A quadcopter's four arms are clamped at their roots between a bottom plate and this one, which also carries the circuit boards.

Positions are from the plate's centre, x forward:
- Arm screws, M3 from below, at (±23.5, ±23.5). Each ends in a press nut with a 4.2 mm shank and a flange 6.3 mm across and 1.5 mm high, which must not stand above the top face.
- Posts above, M3 screws from below, at (±48.5, ±12.5).
- Board screws, M3, at (±15.25, ±15.25).
- A capacitor's saddle, held by two 2.2 mm screws from below at (-37.3, 0) and (-43.7, 0).
- At full thrust each arm levers upward on the plate's outer edge with about 105 N.
- Bare solder joints lie a few millimetres above it.
- The shop can't work carbon-fibre sheet. It needs 3,000 plates a year, light and cheap.

With live joints just above, I want an insulator, and phenolic laminate is half the density of aluminium. It is routed from 3 mm sheet.

The outline, 105 mm long and about 60 mm wide, follows the screws: it reaches out over the four arm roots and draws in between them. Its edge passes 6.6 mm outside each arm screw, so the 105 N acts close to a fastening and hardly bends the plate.

The press nuts sit in seats 6.6 mm wide and 1.5 mm deep, flush with the top. That leaves 1.5 mm of laminate under each flange. If one nut took the whole 105 N, the shear round its flange would be 105 / (π x 6.3 x 1.5) = 3.5 MPa, which is low. The seats open upward, so they are cut in the same setting as the outline. Post and board holes are 3.2 mm, saddle holes 2.4 mm, and there is a 12 mm hole in the middle.

The model, in OpenSCAD:

```openscad
// Mid plate.

$fn = 96;

eps = 0.01;

MID_T = 3;
M3_HOLE = 3.2;
CORNER_R = 1.3;                     // a little over the router bit's radius
POST_X = 48.5;
POST_Y = 12.5;
CLAMP_XY = 23.5;                    // each arm's screw into its press nut
PRESS_NUT_HOLE = 4.2;
PRESS_NUT_SEAT = 6.6;
PRESS_NUT_H = 1.5;
STACK = 30.5;                       // standard pattern of flight stacks
QUADRANTS = [[1, 1], [1, -1], [-1, -1], [-1, 1]];   // front left, front right, rear right, rear left
CENTRE_HOLE = 12;
MID_EDGE = [[47, 5], [52.5, 9], [52.5, 14.5], [25.5, 30], [21.5, 29.5], [13.5, 21.5]];
SADDLE_X = -40.5;
SADDLE_SCREW_X = 3.2;
SADDLE_HOLE = 2.4;

// A closed outline from its left half.
function both_sides(half) =
    concat(half, [for (i = [len(half) - 1 : -1 : 0]) [half[i].x, -half[i].y]]);

// A closed outline from its front left quarter.
function four_ways(quarter) =
    both_sides(concat(quarter, [for (i = [len(quarter) - 1 : -1 : 0]) [-quarter[i].x, quarter[i].y]]));

function corners(x, y) = [for (s = QUADRANTS) [s.x * x, s.y * y]];

// A polygon with its corners rounded.
module outline(points, radius) {
    offset(r = -radius) offset(delta = radius)      // inner corners
        offset(r = radius) offset(delta = -radius)  // outer corners
            polygon(points);
}

module holes(places, d) {
    for (p = places)
        translate([p.x, p.y, -eps])
            cylinder(d = d, h = MID_T + 2 * eps);
}

STACK_HOLES = corners(STACK / 2, STACK / 2);
CLAMP_HOLES = corners(CLAMP_XY, CLAMP_XY);
POST_HOLES = corners(POST_X, POST_Y);
SADDLE_HOLES = [for (side = [1, -1]) [SADDLE_X + side * SADDLE_SCREW_X, 0]];

difference() {
    linear_extrude(MID_T)
        outline(four_ways(MID_EDGE), CORNER_R);
    holes([[0, 0]], CENTRE_HOLE);
    holes(concat(POST_HOLES, STACK_HOLES), M3_HOLE);
    holes(SADDLE_HOLES, SADDLE_HOLE);
    holes(CLAMP_HOLES, PRESS_NUT_HOLE);
    for (p = CLAMP_HOLES)                           // the press nuts lie flush
        translate([p.x, p.y, MID_T - PRESS_NUT_H])
            cylinder(d = PRESS_NUT_SEAT, h = PRESS_NUT_H + eps);
}
```
